On each side of a small drone's camera there is a round support with an open screw well in its middle. Please design the cover that hides it.

Take the support's outer face as datum. It is flat and about 12 mm across. The well in its centre is 3.6 mm wide and 3 mm deep, then narrows to 3.4 mm. On the drone's left the screw's head lies about 7 mm down; the well on the right is the same, but empty. The cover must sit central, survive handling and the pouch, and come off without damage when the screw has to be reached. It carries no load, and it is in plain view, so it should look like part of the camera. The drone flies in dry weather. There are two on each one, so 200,000 a year.

The well itself can centre the cover. A stem 3.4 mm across enters it with 0.2 mm of play and stops at 2.6 mm, short of the step. A chamfer leads it in.

The head is 8.6 mm across and 1.5 mm high. That hides the well and leaves a rim of the support's face showing all round. Between stem and edge there is room for a ring of double-sided tape, which holds the cover and still lets it be prised off. A snap fit would need an undercut in both parts.

ABS, injection moulded, is cheap and takes a good visible surface. The stem is cored 1.4 mm, so its wall is 1 mm and does not sink the face. Two bevels leave an oblong face 5.4 mm wide, and the outer edge is chamfered 0.5 mm.

CAD program (CadQuery, mm):

```python
"""Side cap. Covers the support's screw well. Its stem centres it, and a ring of tape holds it until it is prised off.

The support's outer face lies at z = 21.2. The stem points to -z, into the well.
"""

import math
import cadquery as cq

DRAFT = 1.0  # walls, degrees
PIN_DRAFT = 0.5  # posts, ribs and cored holes, degrees
PLAY = 0.2  # running fits between mouldings
SMALL_SCREW, LARGE_SCREW = 1.4, 1.7  # thread-forming screws
HEAD_ROOM = {SMALL_SCREW: 3.1, LARGE_SCREW: 3.6}
HUBCAP_X = 21.2
SIDE_CAP_R = 4.3
SIDE_CAP_X = 22.7
SIDE_CAP_FACE = 5.4  # across the flats of its oblong face

stem_r = (HEAD_ROOM[SMALL_SCREW] + 0.5 - PLAY) / 2
stem_end = HUBCAP_X - 2.6
stem_end_r = stem_r - 2.6 * math.tan(math.radians(PIN_DRAFT))
top_r = SIDE_CAP_R - (SIDE_CAP_X - HUBCAP_X) * math.tan(math.radians(3))

# Head and stem
cap = (
    cq.Workplane("XZ")
    .polyline([
        (0, stem_end),
        (stem_end_r, stem_end),
        (stem_r, HUBCAP_X),
        (SIDE_CAP_R, HUBCAP_X),
        (top_r, SIDE_CAP_X),
        (0, SIDE_CAP_X),
    ])
    .close()
    .revolve(360, (0, 0, 0), (0, 1, 0))
)
cap = cap.faces(">Z").edges().chamfer(0.5)
cap = cap.faces("<Z").edges().chamfer(0.3)

# Sloped flats on both sides of the oblong face
flat = (
    cq.Workplane("XZ")
    .polyline([
        (SIDE_CAP_FACE / 2, SIDE_CAP_X),
        (SIDE_CAP_FACE / 2 + 0.5, SIDE_CAP_X - 0.5),
        (2 * SIDE_CAP_R, SIDE_CAP_X - 0.5),
        (2 * SIDE_CAP_R, SIDE_CAP_X),
    ])
    .close()
    .extrude(2 * SIDE_CAP_R, both=True)
)
cap = cap.cut(flat).cut(flat.mirror("YZ"))

# Cored hole in the stem
core = cq.Workplane("XY", origin=(0, 0, stem_end)).circle(1.4 / 2).extrude(2.6, taper=DRAFT)
result = cap.cut(core)
```
